A drawer needs a floor that carries 30 N of cosmetics, spread out. Datum: the centre of the drawer, x across and y to the rear.

The side walls' inner faces are 371.5 mm apart, and those of the front and back 315 mm. All four have a groove 3.5 mm wide and 6 mm deep at one height. The front's groove is different at its ends: it stops at x = ±183.5, where solid uprights begin. The floor slides in from the rear along the side grooves, before the back is fitted.

The buyer does this at home, without instructions on which edge leads, so the part must not have a wrong way round. We make 10,000 of them a year. Spilt powder gets wiped off, so the surface should be sealed, in black.

A plain rectangle that fills the side grooves would be 382.5 mm wide and strike the uprights at the front, where only 367 mm is open. So the corners are notched by 13 mm across and 6 mm along. The tongue that enters the front groove is then 356.5 mm wide and clears the uprights by just over 5 mm a side. All four corners are notched, so the floor fits whichever way it is turned.

It is 3 mm MDF and has 0.5 mm of play in its 3.5 mm grooves. It enters them by 5.5 mm, which leaves 0.5 mm at each edge for paint and scatter. Even if the load were carried only from front to back, it would sag under 5 mm; support on all four edges makes it less.

A router cuts the outline from sheet, so the inner corners of the notches have a 3 mm radius. Thin paint seals it.

The model, in FreeCAD:

```python
"""Drawer base."""

import FreeCAD as App
import Part
from FreeCAD import Vector

WIDTH = 900
BOARD = 15
OPENING_W = (WIDTH - 3 * BOARD) / 2
RUNNER_SPACE, RUNNER_ROOM = 12.5, 0.5  # roller runners want 12.5 to 13 a side; the lacquer takes half the room
BOX_INSIDE_L = 315
GROOVE_DEPTH = 6
BASE_T, BASE_ROOM, BASE_NOTCH, NOTCH_R = 3, 0.5, 13, 3
BOX_INSIDE_W = OPENING_W - 2 * (RUNNER_SPACE + RUNNER_ROOM + BOARD)
BASE_W, BASE_L = (size + 2 * (GROOVE_DEPTH - BASE_ROOM) for size in (BOX_INSIDE_W, BOX_INSIDE_L))


def centred_plate(width, length):
    return Part.makeBox(width, length, BASE_T, Vector(-width / 2, -length / 2, 0))


base = centred_plate(BASE_W, BOX_INSIDE_L - 2 * BASE_ROOM)
base = base.fuse(centred_plate(BASE_W - 2 * BASE_NOTCH, BASE_L)).removeSplitter()

# the four inner corners of the notches are the upright edges nearest the middle
upright = [edge for edge in base.Edges if edge.BoundBox.ZLength > BASE_T / 2]
notch_edges = sorted(upright, key=lambda edge: edge.CenterOfMass.Length)[:4]

result = base.makeFillet(NOTCH_R, notch_edges)
Part.show(result)
```
